- Closes the electronics box of a patrol robot and carries two units on top: a computer (1.5 kg) and a router (0.3 kg).
- Datum: the box's middle, x along the robot.
- The box is 296 mm square outside its walls; its flat rims reach out to 340 mm.
- Rim nuts, M4: on each side three, 161 mm from the middle, at 0 and ±110 mm along it.
- A foam seal lies on the rims, pressed to 5 mm by spacers round the screws.
- Computer screws, M4: x ±95, y 0. Router screws: x ±65, y 110. Nobody can hold a nut from below.
- Posts leave 350 mm free along x; the lid lifts straight up.
- A kerb shakes it with 2.4 g.
- 60 a year.

With the kerb's shock the units press with 1.8 × 9.81 × 3.4 = 60 N. On a flat 2.66 mm aluminium sheet, supported along the box's walls, that gives about 0.5 mm of sag. So the lid needs no ribs or folded rim, and laser cutting finishes its shape.

It is 340 mm square, like the rims, which leaves 5 mm to the posts at each end. Corners are rounded to 4 mm for the hands that lift it. Twelve 4.5 mm holes match the rim's nuts; at a pitch of 110 mm they press the foam evenly.

The four holes under the units are 5.4 mm, for M4 clinch nuts pressed in from below. Computer and router can then be changed from above without opening the box.

CAD program (FreeCAD, mm):

```python
"""Box lid."""

import FreeCAD as App
import Part
from FreeCAD import Vector

SIDES = {"left": -1, "right": 1}
SHEET = 2.66
BOX_W = 296
BOX_FLANGE = 22
LID_BOLT = (161, 110)
UNITS = {"Servo drive": (112, 75, 34), "Router": (110, 75, 32), "Computer": (170, 120, 55), "Converter": (80, 50, 30),
         "Safety relay": (180, 60, 40), "Contactor": (46, 42, 58), "Brake chopper": (130, 60, 40), "Charge guard": (80, 50, 30),
         "Safety radar": (90, 44, 25), "Tilt sensor": (50, 40, 25)}
UNIT_EAR = 10
LID_UNITS = {"Computer": (0, 0), "Router": (0, 110)}
CLEAR = {3: 3.4, 4: 4.5, 5: 5.5, 6: 6.6, 8: 9, 10: 10.5}
CLINCH = {4: (5.4, 7.9, 2), 5: (6.4, 8.7, 2), 6: (8.7, 11, 4)}  # hole, body, height


def holes(shape, diameter, places, z, depth):
    """Holes that go down from height z at (x, y)."""
    return shape.cut([Part.makeCylinder(diameter / 2, depth, Vector(x, y, z - depth)) for x, y in places])


def unit_screws(kind, at=(0, 0)):
    return [(at[0] + way * (UNITS[kind][0] / 2 + UNIT_EAR), at[1]) for way in (-1, 1)]


LID_W = BOX_W + 2 * BOX_FLANGE
LID_UNIT_SCREWS = [p for name, at in LID_UNITS.items() for p in unit_screws(name, at)]
END_SCREWS = [(LID_BOLT[0], k * LID_BOLT[1]) for k in (-1, 0, 1)]
SIDE_SCREWS = [(y, side * x) for side in SIDES.values() for x, y in END_SCREWS]
LID_SCREWS = SIDE_SCREWS + [(end * x, y) for end in (-1, 1) for x, y in END_SCREWS]

part = Part.makeBox(LID_W, LID_W, SHEET, Vector(-LID_W / 2, -LID_W / 2, 0))
part = part.makeFillet(4, [e for e in part.Edges if e.BoundBox.ZLength > SHEET / 2])
part = holes(part, CLEAR[4], LID_SCREWS, SHEET, SHEET)
part = holes(part, CLINCH[4][0], LID_UNIT_SCREWS, SHEET, SHEET)

result = part
Part.show(result)
```
